At the top of a pool cleaner two parallel tubes, 37 mm outside and 33.4 mm inside, join and feed a hose swivel; this is the half of that junction on the +x side of the plane midway between them, it meets its other half at x = 0, and z runs up the tubes, which end at z = −2. Its tube is at x = 25.5 and must come off again, gripped by a separate 5 mm high clamp of 42.5 mm bore at z = −21; on the axis x = 0 a 43.7 mm bush enters from z = 109.5, and a bayonet ring needs four lugs, one in each quarter at 12 to 21.5 mm either way from y = 0, out to 26.2 mm radius from z = 104.5 to 107.3, while a bumper strap of 16 × 4.8 mm, centred at x = 55, ends at z = 9.8 and has a barb that catches at z = −1. Hose pull is 100 N, in sun and chlorine; 20,000 a year.

ASA suits the sun, and injection moulding suits a shell of bends. Parting at x = 0 opens the U between the tubes, and the two side lobes that carry water from it to the neck, to one draw; a slide forms the tube socket.

The socket is 25 mm deep and tapers from 37.36 mm at its mouth to 36.92 mm at the stop. The tube slips in and seals where it is 0.08 mm tight. A solid mouth would resist the clamp, so it is slit lengthwise, and a 1.5 mm cross slit frees its outer half as two jaws.

The neck's bore is 44 mm for the bush, and this half carries two of the bayonet's four lugs. Three fins, 3 mm thick, take the strap: it passes through two, its barb catches behind the second, and the third stops its end.

Walls are 2.5 mm. A 1.5 mm lip with an energy director along the seam prepares the weld.

The model, in CadQuery:

```python
"""Head lower."""

import math
import cadquery as cq

WALL, DRAFT = 2.5, 0.6
LAP, LAP_PLAY = 1.5, 0.1  # step joint of the welded shells: its lip bottoms as the weld closes, so that the bores come to size
DIRECTOR_W, DIRECTOR_H, DIRECTOR_IN = 0.5, 0.35, 0.8  # energy director of the ultrasonic welds, drawn as moulded, and how far it lies under the skin
TUBE_R, TUBE_WALL, TUBE_X = 18.5, 1.8, 25.5
TUBE_END = 556
TUBE_BORE_R = TUBE_R - TUBE_WALL
SEAT_R = TUBE_R + 0.1  # the lead-in at the socket's mouth is sized from this
SOCKET_R = 21.25
BAND_AT = 537
HEAD_AT = 558
HEAD_MOUTH, BEND_Z, BEND_R = -27, 10, 20.9
SHELF_UNDER, SHELF_OVER = (0.4, -0.3), (WALL, WALL + 0.7)  # the shelf's faces at the seam and at its ends; the step joint and the energy director run between them
LOBE_Z, LOBE_R, LOBE_SECTION = 56, 30.5, (29, 20.5)
HEAD_NECK_R, HEAD_FLANGE_R, HEAD_FLANGE_Z, HEAD_TOP = 24.5, 28.5, 98, 109.5
HEAD_FINS, HEAD_FIN_T = [(-16.5, 64), (-2.5, 64), (11.5, 62)], 3  # station, reach
FIN_Y = 14
BAND_H = 5
SOCKET_FIT = (0.18, -0.04)  # radial play of a tube at the mouth and at the stop
SOCKET_SLIT = (2, 8, 13)  # width, and length on the outer and the inner side of each socket's mouth
JAW_SLIT = (1.5, 2)  # across each socket, under the band: its width, and how far outside the tube's axis it ends
LUG_R, LUG_Y, LUG_Z = HEAD_NECK_R + 1.7, (12, 21.5), (-5, -2.2)  # the four lugs of the locking ring's bayonet
STRAP_X, STRAP_W, STRAP_T = 55, 16, 4.8


def tan(angle):
    return math.tan(math.radians(angle))


def turned(*corners, x=0):
    """A solid of revolution about an upright axis at x, from corners (radius, z)."""
    return cq.Workplane("XZ", origin=(x, 0, 0)).polyline(corners).close().revolve(360, (0, 0, 0), (0, 1, 0))


def drafted(plane, x0, x1, y0, y1, length):
    """A rectangular prism that is largest on its workplane, the parting plane."""
    return plane.moveTo((x0 + x1) / 2, (y0 + y1) / 2).rect(abs(x1 - x0), abs(y1 - y0)).extrude(length, taper=DRAFT)


def director(path, up):
    """An energy director: a sharp ridge along a closed, flat path, with its base sunk in the face that it stands on."""
    edges = list(path)
    ends = edges[0].positions([0, 1])
    end = min(ends, key=lambda point: edges[-1].distance(cq.Vertex.makeVertex(*point.toTuple())))
    points = []
    for edge in edges:
        middle = edge.tangentAt(0.5)
        bend = math.degrees(edge.tangentAt(0).getAngle(middle) + middle.getAngle(edge.tangentAt(1)))
        n = 1 + int(math.sqrt(edge.Length() * bend) / 4)
        stations = edge.positions([k / n for k in range(n + 1)])
        if (stations[0] - end).Length > (stations[-1] - end).Length:
            stations = stations[::-1]
        end = stations[-1]
        points += [point for point in stations[:-1] if not points or (point - points[-1]).Length > 1]
    rings = []
    for before, point, after in zip(points[-1:] + points, points, points[1:] + points[:1]):
        arrives, leaves = (point - before).normalized().cross(up), (after - point).normalized().cross(up)
        side = (arrives + leaves) * (DIRECTOR_W * 0.625 / (1 + arrives.dot(leaves)))
        rings.append([point - side - up * (DIRECTOR_H / 4), point + side - up * (DIRECTOR_H / 4), point + up * DIRECTOR_H])
    faces = [
        cq.Face.makeFromWires(cq.Wire.makePolygon([a[k - 1], a[k], b[k], b[k - 1]], close=True))
        for a, b in zip(rings[-1:] + rings, rings)
        for k in range(3)
    ]
    return cq.Solid.makeSolid(cq.Shell.makeShell(faces)).fix()


def shell_half(skin, form, room):
    """The half of a hollow body on the seam's +x side, with the lip and the energy director of its step joint. form(inset) is the body without its ribs."""
    half = skin.intersect(cq.Workplane("XY").box(100, 200, 400, centered=(False, True, True))).cut(room)
    seam = cq.Face.makePlane(400, 400, (0, 0, 0), (1, 0, 0))

    def section(inset):
        return form(inset).val().intersect(seam).clean()

    rims = half.faces("<X").vals()
    over_rims = cq.Compound.makeCompound(
        [cq.Solid.extrudeLinear(rim.moved(cq.Location(cq.Vector(1, 0, 0))), cq.Vector(-2, 0, 0)) for rim in rims]
    )
    lip = section(WALL / 2 + LAP_PLAY)
    for rim in rims:
        for face in rim.intersect(lip).Faces():
            half = half.union(cq.Solid.extrudeLinear(face, cq.Vector(-LAP, 0, 0)))
    for path in section(DIRECTOR_IN).Wires():
        ridge = director(path, cq.Vector(-1, 0, 0)).intersect(over_rims)
        half = half.union(cq.Workplane(obj=ridge))
    return half


def head_bend(inset):
    """The U that joins the two tubes, standing on its shelf."""
    radius, reach = BEND_R - inset, TUBE_X + BEND_R + 1
    flat = radius + 0.5
    bend = (
        cq.Workplane("XY", origin=(0, 0, BEND_Z))
        .moveTo(TUBE_X, -radius)
        .threePointArc((TUBE_X + radius, 0), (TUBE_X, radius))
        .lineTo(0, flat)
        .lineTo(0, -flat)
        .close()
        .revolve(180, (0, 0, 0), (0, -1, 0))
    )
    legs = (
        cq.Workplane("XY", origin=(0, 0, -1))
        .moveTo(TUBE_X, -radius)
        .threePointArc((TUBE_X + radius, 0), (TUBE_X, radius))
        .lineTo(0, flat)
        .lineTo(-TUBE_X, radius)
        .threePointArc((-TUBE_X - radius, 0), (-TUBE_X, -radius))
        .lineTo(0, -flat)
        .close()
        .extrude(BEND_Z + 1)
    )
    middle, ends = [under + (over - under) * inset / WALL for under, over in zip(SHELF_UNDER, SHELF_OVER)]
    under_shelf = (
        cq.Workplane("XZ", origin=(0, 30, 0))
        .polyline([(-reach, ends), (0, middle), (reach, ends), (reach, -5), (-reach, -5)])
        .close()
        .extrude(60)
    )
    return bend.union(legs, clean=False).cut(under_shelf)


def head_lobes(inset):
    """The two outlets that leave the sides of the U and meet under the swivel: a ring at right angles to it."""
    return (
        cq.Workplane("XZ")
        .moveTo(0, LOBE_Z - LOBE_R)
        .ellipse(LOBE_SECTION[0] - inset, LOBE_SECTION[1] - inset, rotation_angle=180)
        .revolve(360, (0, LOBE_Z, 0), (1, LOBE_Z, 0))
    )


def head_socket(inset):
    mouth, radius, band = HEAD_MOUTH, SOCKET_R - inset, BAND_AT - HEAD_AT + BAND_H / 2 + 0.1
    bead = [] if inset else [(radius, band), (radius + 0.5, band + 0.3), (radius, band + 1.5)]  # the band stops against it
    return turned((0, mouth), (radius - 0.4, mouth), (radius, mouth + 1), *bead, (radius, 1.5), (radius - 1.5, 5), (0, 5), x=TUBE_X)


def head_form(inset):
    radius, low, flange_z = HEAD_NECK_R - inset, LOBE_Z + LOBE_R, HEAD_FLANGE_Z
    collar = [] if inset else [(radius, flange_z - 0.6), (HEAD_FLANGE_R, flange_z), (HEAD_FLANGE_R, flange_z + 2), (radius, flange_z + 2.6)]
    neck = turned((0, low), (radius, low), *collar, (radius, HEAD_TOP - 0.2), (HEAD_NECK_R - WALL - 0.5, HEAD_TOP - 0.1), (0, HEAD_TOP - 0.1))
    return (
        head_bend(inset)
        .union(head_lobes(inset), clean=False)
        .union(head_socket(inset), clean=False)
        .union(neck, clean=False)
    )


def head_socket_bore():
    """A taper, in which the tube's end is a light push fit and seals. Its mouth is slit, so that the band closes it on the tube."""
    stop, (width, outer, inner) = TUBE_END - HEAD_AT, SOCKET_SLIT
    bore = turned(
        (0, HEAD_MOUTH - 1),
        (SEAT_R + 1.1, HEAD_MOUTH - 1),
        (TUBE_R + SOCKET_FIT[0], HEAD_MOUTH + 1),
        (TUBE_R + SOCKET_FIT[1], stop),
        (TUBE_BORE_R, stop),
        (TUBE_BORE_R - 0.1, WALL + 1.5),
        (0, WALL + 1.5),
        x=TUBE_X,
    )
    for way, length in ((1, outer - 0.2), (-1, inner)):
        mouth = cq.Workplane("XY", origin=(TUBE_X, 0, HEAD_MOUTH))
        bore = bore.union(drafted(mouth, 0, way * (SOCKET_R + 1.2), -width / 2 - 0.1, width / 2 + 0.1, length))
    return bore


def jaw_slit():
    # Frees the outer half of a socket's mouth as two jaws, which the band bends onto the tube
    (width, end), top, reach = JAW_SLIT, BAND_AT - HEAD_AT + BAND_H / 2 + 0.35, SOCKET_R + 1
    loss = (reach - end) * tan(DRAFT)
    return (
        cq.Workplane("XZ", origin=(TUBE_X, reach, 0))
        .polyline([(end, top - width + loss), (reach, top - width), (reach, top), (end, top - loss)])
        .close()
        .extrude(2 * reach)
        .edges("|Y and <X")
        .fillet(0.4)
    )


def head_room():
    # The water's way through the head
    bore, low = HEAD_NECK_R - WALL, LOBE_Z + LOBE_R
    neck = turned((0, low), (bore, low), (bore, HEAD_TOP - 0.6), (bore + 1, HEAD_TOP + 1), (0, HEAD_TOP + 1))
    return (
        head_bend(WALL)
        .union(head_lobes(WALL), clean=False)
        .union(head_socket_bore(), clean=False)
        .union(jaw_slit(), clean=False)
        .union(neck, clean=False)
    )


def head_skin():
    rim = LOBE_Z - LOBE_R - LOBE_SECTION[1]
    bead = (  # bead of the seam
        cq.Workplane("XZ")
        .polyline([(-1, rim + 1), (-0.7, rim - 0.6), (0.7, rim - 0.6), (1, rim + 1)])
        .close()
        .revolve(360, (0, LOBE_Z, 0), (1, LOBE_Z, 0))
    )
    skin = head_form(0).union(bead, clean=False)
    # This half's two lugs for the locking ring
    low, high = [HEAD_TOP + z for z in LUG_Z]
    lugs = turned((HEAD_NECK_R - 1, low - 1), (LUG_R, low - 1), (LUG_R, high - 0.3), (HEAD_NECK_R - 1, high + 0.4))
    for side in (-1, 1):
        sector = drafted(cq.Workplane("YZ"), side * LUG_Y[0], side * LUG_Y[1], low - 0.15, 2 * HEAD_TOP, LUG_R + 1)
        skin = skin.union(lugs.intersect(sector), clean=False)
    return skin


def head_strap_slot():
    """Through two fins, with a lead-in under the first."""
    x, y, low = STRAP_T / 2 + 0.4, STRAP_W / 2 + 0.7, HEAD_FINS[0][0] - HEAD_FIN_T / 2
    levels = [(HEAD_MOUTH, 0.9), (low, 0.8), (low + 1, 0), (HEAD_FINS[1][0] + HEAD_FIN_T, -0.2)]
    wires = [
        cq.Wire.makePolygon(
            [cq.Vector(STRAP_X + i * (x + more), j * (y + more), z) for i, j in ((-1, -1), (1, -1), (1, 1), (-1, 1))],
            close=True,
        )
        for z, more in levels
    ]
    return cq.Solid.makeLoft(wires, True)


finned = head_skin()
for z, reach in HEAD_FINS:
    root = TUBE_X + TUBE_R - 8
    plan = (
        cq.Workplane("XY", origin=(0, 0, z - 3))
        .polyline([(root, -FIN_Y - 1), (reach, -FIN_Y), (reach, FIN_Y), (root, FIN_Y + 1)])
        .close()
        .extrude(6)
        .edges("|Z and >X")
        .fillet(3)
    )
    fin = drafted(cq.Workplane("YZ", origin=(root, 0, 0)), -20, 20, z - HEAD_FIN_T / 2, z + HEAD_FIN_T / 2, 35)
    finned = finned.union(plan.intersect(fin), clean=False)
finned = finned.cut(head_strap_slot(), clean=False)

result = shell_half(finned, head_form, head_room())
```
